Beside the lift well of a bench wafer machine, a wall must part the moving lift from the electric bay on its right and carry that bay's units. It stands between two plates 347 mm apart, with M4 threads in both at 80 mm right of the machine's middle, 35 and 215 mm forward of the bulkhead; the lift reaches 61 mm to the right, and a cross wall that closes the well's front, 244 to 246 mm forward, reaches 65.5 mm. In mm forward of the bulkhead and up from the lower plate, it holds a control board by M3 screws at 50, 125 and 200 × 200 and 290, a power supply by M3 screws at 73 and 147 × 89 and 151, and M4 cable pillars at (22, 95), (22, 270), (110, 65), (225, 110) and (225, 252); a hand in the well may push it with 20 N, and 60 are made a year.

I fold this wall from 2 mm 5052 sheet, which bends well and needs no tool of its own at 60 a year. The laser cuts every hole in the flat, so the places of board, supply and pillars come from one cut.

The section is a channel 244 mm long. Its web stands 66 mm from the machine's middle, 5 mm clear of the lift. Both flanges are 22 mm wide and point into the bay: turned the other way they would reach 15 mm into the lift's path. Their 4.5 mm holes lie over the threads in the two plates.

The channel is folded to 347 mm or up to 0.4 mm less. It then can't hold the plates apart, and the screws draw its flanges home.

If its whole width bends, a push of 20 N moves the web by about 20 × 347³ / (48 × 70,000 × 163) = 1.5 mm, away from the lift. It is anodised black. Anodising insulates, and the power supply brings mains to this wall, so a toothed washer under the head of each of its two lower screws cuts through to the metal. The screws then earth the wall to the lower plate, whose threads are kept bare.

The model, in build123d:

```python
"""Electric partition.

The solid's x counts to the right from the web's face toward the lift, 66 mm right of the machine's middle, y to the rear from the bulkhead, and z up from the lower plate.
In the constants x counts from the machine's middle, and heights from the bench, 20 mm under the lower plate's top."""

from build123d import *

DOWN = (0, 0, -1)
FRONT = (0, -1, 0)
REAR = (0, 1, 0)
LEFT = (-1, 0, 0)
RIGHT = (1, 0, 0)
SIDES = (-1, 1)
BELOW = (Align.CENTER, Align.CENTER, Align.MAX)
CLEAR = {2: 2.4, 3: 3.4, 4: 4.5, 5: 5.5, 6: 6.6, 8: 9}
FOOT_H = 10
BASE_T = 10
BASE_TOP = FOOT_H + BASE_T
WAY_Z = (115, 290)
SUB_TOP = 377
SUB_T = 10
SUB_Z = SUB_TOP - SUB_T
SHEET, FLANGE = 2, 22
PARTITION_X, PARTITION_Y = 66, (-246, -2)
BAY_X = PARTITION_X + SHEET
PARTITION_SCREWS = [(s * 80, y) for s in SIDES for y in (-35, -215)]
BOARD_AT = (-125, 265)
BOARD_HOLES = [(u, t * 45) for u in (-75, 0, 75) for t in SIDES]
SUPPLY_AT = (-110, 140)
SUPPLY_HOLES = [(s * 37, t * 31) for s in SIDES for t in SIDES]
PILLAR_L = 45
PILLAR_X = BAY_X + PILLAR_L
PILLAR_Y = (-225, -22)
MAINS_WAY_Z = 130
BAY_PILLARS = {
    "tubes in": ((-PILLAR_X, PILLAR_Y[1], WAY_Z[1]), LEFT, REAR),
    "column in": ((PILLAR_X, PILLAR_Y[1], WAY_Z[1]), RIGHT, REAR), "panel in": ((PILLAR_X, PILLAR_Y[0], 272), RIGHT, FRONT),
    "mains in": ((PILLAR_X, PILLAR_Y[1], WAY_Z[0]), RIGHT, FRONT), "mains middle": ((PILLAR_X, SUPPLY_AT[0], 85), RIGHT, FRONT),
    "mains fork": ((PILLAR_X, PILLAR_Y[0], MAINS_WAY_Z), RIGHT, FRONT),
}


def on(way, points):
    """Places on a face that looks along way."""
    return [Plane(origin=point, z_dir=way).location for point in points]


def feet(*tables):
    """Where the tie points of these tables stand."""
    return [foot for table in tables for foot, _, _ in table.values()]


def span(u0, u1, v0, v1, radius=0, mode=Mode.ADD):
    """A rectangle between its edges, in the open sketch."""
    with Locations(((u0 + u1) / 2, (v0 + v1) / 2)):
        if radius:
            RectangleRounded(abs(u1 - u0), abs(v1 - v0), radius, mode=mode)
        else:
            Rectangle(abs(u1 - u0), abs(v1 - v0), mode=mode)


def bored(places, d, depth):
    with Locations(*places):
        Cylinder(d / 2, depth, align=BELOW, mode=Mode.SUBTRACT)


def channel(side, height):
    """The section of a folded wall, in the open sketch; it is folded to this height or up to 0.4 under, and the screws draw its flanges home."""
    span(0, side * 2 * FLANGE, 0, height, 2 * SHEET)
    span(side * SHEET, side * 3 * FLANGE, SHEET, height - SHEET, SHEET, Mode.SUBTRACT)
    span(0, side * FLANGE, 0, height, mode=Mode.INTERSECT)


side = 1
units = [(BOARD_AT, BOARD_HOLES, 3), (SUPPLY_AT, SUPPLY_HOLES, 3)]

height = SUB_Z - BASE_TOP
with BuildPart() as wall:
    with BuildSketch(Plane.XZ.offset(-PARTITION_Y[1])):
        channel(side, height)
    extrude(amount=PARTITION_Y[1] - PARTITION_Y[0])
    bored(on(DOWN, [(x - side * PARTITION_X, y) for x, y in PARTITION_SCREWS if x * side > 0]), CLEAR[4], height)
    for (y, z), holes, m in units:
        bored(on((-side, 0, 0), [(0, y + u, z + v - BASE_TOP) for u, v in holes]), CLEAR[m], SHEET)
    bored(on((-side, 0, 0), [(0, y, z - BASE_TOP) for x, y, z in feet(BAY_PILLARS) if x * side > 0]), CLEAR[4], SHEET)

result = wall.part
```
